Hanging the left side of a head bath from its shampoo station, this part also stops the swinging arch at both ends of its travel; it lives in soapy water, and a fitter wants a hold on it to lift the unit. From the hinge axis (y toward the neck, z up; angles from upright toward the crown), it lies on a block's outer face and takes three M4 screws from inboard at radius 19 (106°, 234°, −54°), leaves a cover through a 17 mm slot at −75°, and meets an M6 screw for a neck bar at (89.3, 68.5) and the station's M8 screw at (108, 59). A 26 mm hub turns inside it, whose lug, 32° wide and 18.2 in radius, sweeps from 119° to 221° and strikes with 1,200 N, or 18.6 N·m, while the neck bar brings 100 N; 2,000 are needed a year.

All interfaces but the lifting hold lie in one plane, so a flat plate does the work: 4.76 mm stainless 304, laser-cut. The M4 holes are tapped straight into it, and the joint to the block is steel on metal.

The hub turns in a 26.6 mm opening. A window from 119° to 221° opens out of it to radius 18.5, and its straight ends are the stops. Round the window the plate swells to radius 22.8, which leaves 4.3 mm of steel outside it.

The arm is 16 mm wide, with a section modulus of 4.76 × 16² / 6 = 203 mm³. The neck bar's 100 N, 18.7 mm from the station's screw, adds at most 1.9 N·m to the full 18.6 at the stop. Together they give 101 MPa, just under half of the 205 at which 304 yields. The arm leaves through the cover's slot and bends up to a head 18 mm wide with both screw holes. The arm's inside corners are rounded R4, all but the two where the tab leaves it. Those are drawn sharp, on an edge that the stop's moment bends, and must be rounded R1.5 before the plate is cut; the 2 mm between the arm's edge and the bend leave room for it. A tab, bent outward at R6 with a round tip, is the fitter's hold.

CAD program (FreeCAD, mm):

```python
"""Left hanger. X and Y lie along the brief's y and z, from the hinge axis. The finished plate has its face on the block at Z = 0, and outward is -Z."""

import math
import FreeCAD as App
import Part
from FreeCAD import Vector

HINGE_Z = 115
SWING_FACE, SWING_CROWN = 0, 70  # the arch's two stops: upright, and tipped toward the crown
SPIGOT_HEAD_D = 26
STOP_ANGLE, STOP_HALF, STOP_R, STOP_PLAY, STOP_CORNER_R = 135, 16, 18.2, 0.3, (0.5, 0.8)  # the hub's lug, counted from the arch; it runs in a window of the hanger
POST_R = 19
POST_ANGLES = [106, 234, -54]  # clear of the arch's swing and of the hanger's window
HANGER_T = 4.76
HANGER_RING_R = 18.5
HANGER_LOBE_R = 5
HANGER_BORE = SPIGOT_HEAD_D + 0.6
HANGER_BELLY_R = 22.8  # round the stop's window
ARM_RISE, ARM_L, ARM_W, HANGER_HEAD_W, HANGER_BLEND_R = 15, 64, 16, 18, 4
TAB_START, TAB_W, TAB_TIP_W, TAB_DROP, TAB_BEND_R, TAB_REACH = 46, 24, 14, 10, 6, 26  # the tab to lift it by: along the arm, and down from its middle to the bend
MOUNT_Y, MOUNT_Z, MOUNT_HOLE = 108, 174, 8.6  # M8, into the lugs of the station's neck rest
NECK_BAR_D, NECK_BAR_Y, NECK_BAR_HOLE = 10, 90, 6.4  # the hole is for its M6 screw
RIM_Z = 197
RIM_RISE = 3.5
BOWL_WALL = 3


def sin(degrees):
    return math.sin(math.radians(degrees))


def cos(degrees):
    return math.cos(math.radians(degrees))


def dial(angle, radius):
    """A place round the hinge axis as (y, z); the angle counts from upright toward the crown."""
    return (-radius * sin(angle), radius * cos(angle))


POSTS = [dial(angle, POST_R) for angle in POST_ANGLES]


def belt(circles):
    """Where a belt round these circles touches each: (arrival, middle, departure)."""
    angles = []
    for (a, ra), (b, rb) in zip(circles, circles[1:] + circles[:1]):
        angles.append(math.atan2(b[1] - a[1], b[0] - a[0]) - math.acos((ra - rb) / math.dist(a, b)))
    wraps = []
    for k, (c, r) in enumerate(circles):
        start = angles[k - 1]
        sweep = (angles[k] - start) % (2 * math.pi)
        wraps.append([Vector(c[0] + r * math.cos(t), c[1] + r * math.sin(t), 0)
                      for t in (start, start + sweep / 2, start + sweep)])
    return wraps


def belted_plate(circles):
    """The plate inside a belt round these circles."""
    wraps = belt(circles)
    edges = []
    for (arrival, middle, departure), following in zip(wraps, wraps[1:] + wraps[:1]):
        edges.append(Part.Arc(arrival, middle, departure).toShape())
        edges.append(Part.LineSegment(departure, following[0]).toShape())
    return Part.Face(Part.Wire(edges)).extrude(Vector(0, 0, HANGER_T))


def upright_edges(shape):
    """The edges through the plate's thickness."""
    return [e for e in shape.Edges if abs(e.CenterOfMass.z - HANGER_T / 2) < 1e-4]


def lugged_disc(radius, reach, start, end, root_r, tip_r):
    """A disc with a sector that stands out to reach, between two angles round the hinge axis."""
    middle = (start + end) / 2
    outer = [Vector(*dial(angle, reach), 0) for angle in (start, middle, end)]
    inner = [Vector(*dial(angle, radius), 0) for angle in (end, middle + 180, start)]
    outline = Part.Wire([
        Part.Arc(*outer).toShape(),
        Part.LineSegment(outer[2], inner[0]).toShape(),
        Part.Arc(*inner).toShape(),
        Part.LineSegment(inner[2], outer[0]).toShape(),
    ])
    disc = Part.Face(outline).extrude(Vector(0, 0, HANGER_T))
    for r, corner in ((reach, tip_r), (radius, root_r)):
        edges = [e for e in upright_edges(disc)
                 if abs(math.hypot(e.CenterOfMass.x, e.CenterOfMass.y) - r) < 1e-3]
        disc = disc.makeFillet(corner, edges)
    return disc


BOWL_PLACE = App.Placement(Vector(0, 0, RIM_Z), App.Rotation(Vector(1, 0, 0), -RIM_RISE))
NECK_BAR = BOWL_PLACE.multVec(Vector(0, NECK_BAR_Y, -BOWL_WALL - NECK_BAR_D / 2))
HANGER_HOLES = [((NECK_BAR.y, NECK_BAR.z - HINGE_Z), NECK_BAR_HOLE), ((MOUNT_Y, MOUNT_Z - HINGE_Z), MOUNT_HOLE)]
ARM_ANGLE, ARM_PLACE = ARM_RISE - 90, App.Placement(Vector(0, 0, 0), App.Rotation(Vector(0, 0, 1), ARM_RISE))


def hanger_plate():
    """A ring on the swivel block, and a crooked arm whose head takes the neck bar and the station's screw."""
    bar, mount = (place for place, _ in HANGER_HOLES)
    knee, lobes = dial(ARM_ANGLE, ARM_L), [(place, HANGER_LOBE_R) for place in POSTS]
    pieces = [
        belted_plate([((0, 0), HANGER_RING_R), lobes[0], ((0, 0), HANGER_BELLY_R), *lobes[1:]]),
        belted_plate([((0, 0), ARM_W / 2), (knee, ARM_W / 2)]),
        belted_plate([(knee, ARM_W / 2), (bar, ARM_W / 2)]),
        belted_plate([(bar, HANGER_HEAD_W / 2), (mount, HANGER_HEAD_W / 2)]),
    ]
    plate = pieces[0].multiFuse(pieces[1:]).removeSplitter()
    # the inside corners are the edges where two outlines cross; all others are tangent joints of one outline
    joints = [e.CenterOfMass for piece in pieces for e in upright_edges(piece)]
    corners = [e for e in upright_edges(plate)
               if min(e.CenterOfMass.distanceToPoint(p) for p in joints) > 0.01]
    return plate.makeFillet(HANGER_BLEND_R, corners)


def tab_plan():
    """The tab beyond its bend, from the root toward -Y."""
    r = TAB_TIP_W / 2
    root, far_root = Vector(TAB_START, 0, 0), Vector(TAB_START + TAB_W, 0, 0)
    tip = [Vector(TAB_START + r + r * cos(angle), r - TAB_REACH + r * sin(angle), 0)
           for angle in (180, 180 + 155 / 2, 180 + 155)]
    return Part.Face(Part.Wire([
        Part.LineSegment(root, tip[0]).toShape(),
        Part.Arc(*tip).toShape(),
        Part.LineSegment(tip[2], far_root).toShape(),
        Part.LineSegment(far_root, root).toShape(),
    ]))


def make_tab():
    """The tab along the arm's own X: its drop in the plate, the bend and the blade."""
    outside = TAB_BEND_R + HANGER_T
    drop = Part.makeBox(TAB_W, TAB_DROP, HANGER_T, Vector(TAB_START, -TAB_DROP, 0))
    section = Part.Face(Part.makePolygon([
        Vector(TAB_START, -TAB_DROP, 0),
        Vector(TAB_START + TAB_W, -TAB_DROP, 0),
        Vector(TAB_START + TAB_W, -TAB_DROP, HANGER_T),
        Vector(TAB_START, -TAB_DROP, HANGER_T),
        Vector(TAB_START, -TAB_DROP, 0),
    ]))
    bend = section.revolve(Vector(TAB_START, -TAB_DROP, outside), Vector(-1, 0, 0), 90)
    blade = tab_plan().extrude(Vector(0, 0, HANGER_T))
    blade.Placement = App.Placement(Vector(0, -TAB_DROP - outside, outside), App.Rotation(Vector(1, 0, 0), -90))
    return drop.multiFuse([bend, blade]).removeSplitter()


def make_right_hanger():
    window = STOP_ANGLE - STOP_HALF + SWING_FACE, STOP_ANGLE + STOP_HALF + SWING_CROWN
    tab = make_tab().transformed(ARM_PLACE.toMatrix())
    hanger = hanger_plate().fuse(tab).removeSplitter()
    hanger = hanger.cut(lugged_disc(HANGER_BORE / 2, STOP_R + STOP_PLAY, *window, *reversed(STOP_CORNER_R)))
    for place, d in HANGER_HOLES:
        hanger = hanger.cut(Part.makeCylinder(d / 2, HANGER_T, Vector(*place, 0)))
    for place in POSTS:  # M4
        hanger = hanger.cut(Part.makeCylinder(2, HANGER_T, Vector(*place, 0)))
    return hanger.removeSplitter()


result = make_right_hanger().mirror(Vector(0, 0, 0), Vector(0, 0, 1))
Part.show(result)
```
